- Joins two steps of a gear train: it carries one wheel, turns with it and drives the next.
- Turns on a fixed, ground 3 mm pin. Heights count from the collar face that it rests on; the housing's opposite pad is at 8.3 mm, and about 0.3 mm of end play is wanted.
- Carried wheel: soft sintered steel, 3 mm wide from height 0, bore 5.8 mm. It must not slip.
- Driven wheel: 55 teeth, module 0.6, 20°, shift -0.3, at 20.1 mm centres, from height 4.3 to 7.8. Reduction about 4.6.
- Peak torque 0.4 N m, at a stall; runs at about 130 rpm, reversing.
- Greased for life; 50,000 a year.

The reduction gives 12 teeth against 55. A shift of +0.3 module avoids undercut and meets the 20.1 mm centres. At peak the teeth carry 0.4 / 0.0036 = 111 N, or about 176 MPa at the root over the driven wheel's 3.5 mm (form factor 0.3). Hobbed and case-hardened 16MnCr5 bears that with room for wear.

Below the 5 mm toothed length stands a 3 mm stub for the carried wheel. Its knurl measures 5.85 mm over the crests, under the 6.06 mm root circle, so a hob can run out over it and the tooth ends form a stop for the wheel. The hard crests stand 0.05 mm over the wheel's bore and cut their own grooves in the soft steel.

Pressing the wheel on squeezes the bore. It is therefore ground to 3.07 mm: 0.04 to run on the pin and 0.03 for the squeeze. The total length of 8 mm leaves the 0.3 mm of play.

CAD program (CadQuery, mm):

```python
"""Third pinion. The teeth stand on Z = 0, which is height 3; the stub lies below, and its end at Z = -3 rests on the collar. The knurl is drawn plain, at its crests."""

from math import acos, cos, degrees, pi, radians, sin, tan
import cadquery as cq


class Gear:
    def __init__(self, module, teeth, shift, width):
        self.module, self.teeth, self.shift, self.width = module, teeth, shift, width


PRESSURE_ANGLE = 20
THINNING = 0.08  # backlash taken off each tooth, in modules
WHEEL_3, PINION_3 = Gear(0.5, 53, -0.3, 3), Gear(0.6, 12, 0.3, 5)
STUB_3 = 5.8
STUB_GRIP = 0.05
STUB_CLOSURE = 0.03  # added to the pinions' bores, which close by up to 0.026 under their wheels
RUNNING = 0.04
SMALL_LEAD = 0.2


def towards(point, length, angle):
    return point[0] + length * cos(radians(angle)), point[1] + length * sin(radians(angle))


THIN_PIN = 3
PINION_BORE = THIN_PIN + RUNNING + STUB_CLOSURE


def tip_radius(gear):
    return gear.module * (gear.teeth / 2 + 1 + gear.shift)


def root_radius(gear):
    return gear.module * (gear.teeth / 2 - 1.25 + gear.shift)


def toothed(gear):
    """The outline of an involute spur gear with round roots, one tooth on +X."""
    alpha, step = radians(PRESSURE_ANGLE), 360 / gear.teeth
    base, tip, root = gear.module * gear.teeth / 2 * cos(alpha), tip_radius(gear), root_radius(gear)
    start = max(base, root + 0.25 * gear.module)

    def half_tooth(r):
        rolled = acos(base / r)
        return degrees((pi / 2 + 2 * gear.shift * tan(alpha) - THINNING) / gear.teeth + tan(alpha) - alpha - tan(rolled) + rolled)

    radii = [start + (tip - start) * (k / 4) ** 1.5 for k in range(5)]
    outline = cq.Workplane("XY").moveTo(*towards((0, 0), start, -half_tooth(start)))
    for k in range(gear.teeth):
        middle = k * step
        rising, falling = ([towards((0, 0), r, middle + side * half_tooth(r)) for r in radii] for side in (-1, 1))
        outline = (
            outline.spline(rising[1:], includeCurrent=True)
            .threePointArc(towards((0, 0), tip, middle), falling[-1])
            .spline(falling[-2::-1], includeCurrent=True)
            .threePointArc(
                towards((0, 0), root, middle + step / 2),
                towards((0, 0), start, middle + step - half_tooth(start)),
            )
        )
    return outline.close()


gear = PINION_3
bore = PINION_BORE
stub = STUB_3
stub_length = WHEEL_3.width

result = (
    toothed(gear)
    .extrude(gear.width)
    .faces("<Z")
    .workplane()
    .circle((stub + STUB_GRIP) / 2)
    .extrude(stub_length)
    .faces("<Z")
    .edges()
    .chamfer(SMALL_LEAD)
    .faces(">Z")
    .workplane()
    .cskHole(bore, bore + 2 * SMALL_LEAD, 90)
    .faces("<Z")
    .workplane()
    .cskHole(bore, bore + 2 * SMALL_LEAD, 90)
)
```
